- Hand-turned lock that draws a gel frame 2 mm down onto a rubber mat, and stays locked by itself.
- Datum: axis of a 14 mm bore, x = 0 at its outer mouth, inward positive. The bore's two walls are 3 thick and end at x = 26.
- The frame has a window 16 wide and 12 high in a wall from x = 30 to 34. Its flat sill starts 4 below the axis and must end 6 below.
- Behind the window there is room to x = 38, 8 to each side of the axis.
- A flat deck lies 15 below the axis on both sides; a lever may land on it up to 50 away.
- Load: up to 215 N upward from the sill. Fingers should need no more than 25 N.
- Pushed in and drawn out by hand, wet. 3,000 a year.

Turning must become a short, strong pull, so an eccentric nub does it. The nub is 8.6 across and set 2 off the axis. One 8 across would reach 6 below, but only at dead centre and without play. Locked 16° past that, it would reach 4 + 2 x cos 16.4° = 5.9, and the shaft's play of 0.3 in the bore lets the load raise it by another 0.2. So the sill would end 5.7 below, 0.3 short of where it must. The thicker nub brings it to 4.3 + 2 x cos 16.4° - 0.2 = 6.0, by way of 6.1 at dead centre. It reaches 2 + 4.3 = 6.3 off the axis, which still passes the bore and the window. Acetal is moulded for its low friction in the bore and on the sill.

The shaft is 13.7 across and 29 long, which brings the 8 mm long nub through the window to x = 37. The shaft's end is chamfered by only 0.5, so that the nub's root stays on its flat. There the stress is 215 x 3 / 62 = 10 MPa.

The lever reaches 46 from the axis and is about 4 thick. It lands on the deck 16° below level, since asin(13/46) = 16.4°. With the nub at right angles to it, that is 16° past dead centre, so the mat's rebound presses the lever down. A finger needs an estimated 20 N, or 23 on a dry mat. An 18 mm hub stops the shaft at the bore's mouth. Shaft and nub are cored from the hub's end to keep the walls even.

The part in build123d (millimetres):

```python
"""Cam. Along x, with the hub's shoulder at the origin; the nub is up and the lever points to -y.
Shaft and nub run to -x, so inward is negative here, against the brief's datum."""

from build123d import *

DRAFT = 0.5
UP = (Align.CENTER, Align.CENTER, Align.MIN)
DOWN = (Align.CENTER, Align.CENTER, Align.MAX)
PLAY = 0.3
CAM_D = 14
CAM_L = 29
CAM_HUB = 12
CAM_LEVER = 46
LEVER_T = 4
CAM_THROW = 2
CAM_NUB = 8.6  # 0.6 makes up for the play and the rest past dead centre
CAM_NUB_L = 8


def cam_bore():
    with BuildPart() as bore:
        with BuildSketch(Plane.XY):
            Polygon((3 - CAM_L, 0), (3 - CAM_L, 3.6), (0, 4), (3, 5.8), (CAM_HUB, 6), (CAM_HUB + 30, 6.5), (CAM_HUB + 30, 0), align=None)
        revolve(axis=Axis.X)
        with Locations(Plane.YZ), Locations((0, CAM_THROW, 3 - CAM_L)):
            Cone(1.4, 1.55, CAM_NUB_L, align=DOWN)
    return bore.part


with BuildPart() as cam:
    with Locations(Plane.YZ):
        Cylinder(CAM_D / 2 - PLAY / 2, CAM_L, align=DOWN)
        chamfer(cam.edges().sort_by(Axis.X)[0], 0.5)  # the nub's root stays on the flat end
        Cylinder(CAM_D / 2 + 2, CAM_HUB, align=UP)
        with Locations((0, CAM_THROW, -CAM_L)):
            Cylinder(CAM_NUB / 2, CAM_NUB_L, align=DOWN)
    chamfer(cam.edges().sort_by(Axis.X)[0], 1)
    with BuildSketch(Plane.XZ):
        with Locations((CAM_HUB / 2, 0)):
            RectangleRounded(CAM_HUB - 1, LEVER_T + 0.7, 1.5)
    extrude(amount=CAM_LEVER, taper=DRAFT)
    add(cam_bore(), mode=Mode.SUBTRACT)

result = cam.part
```
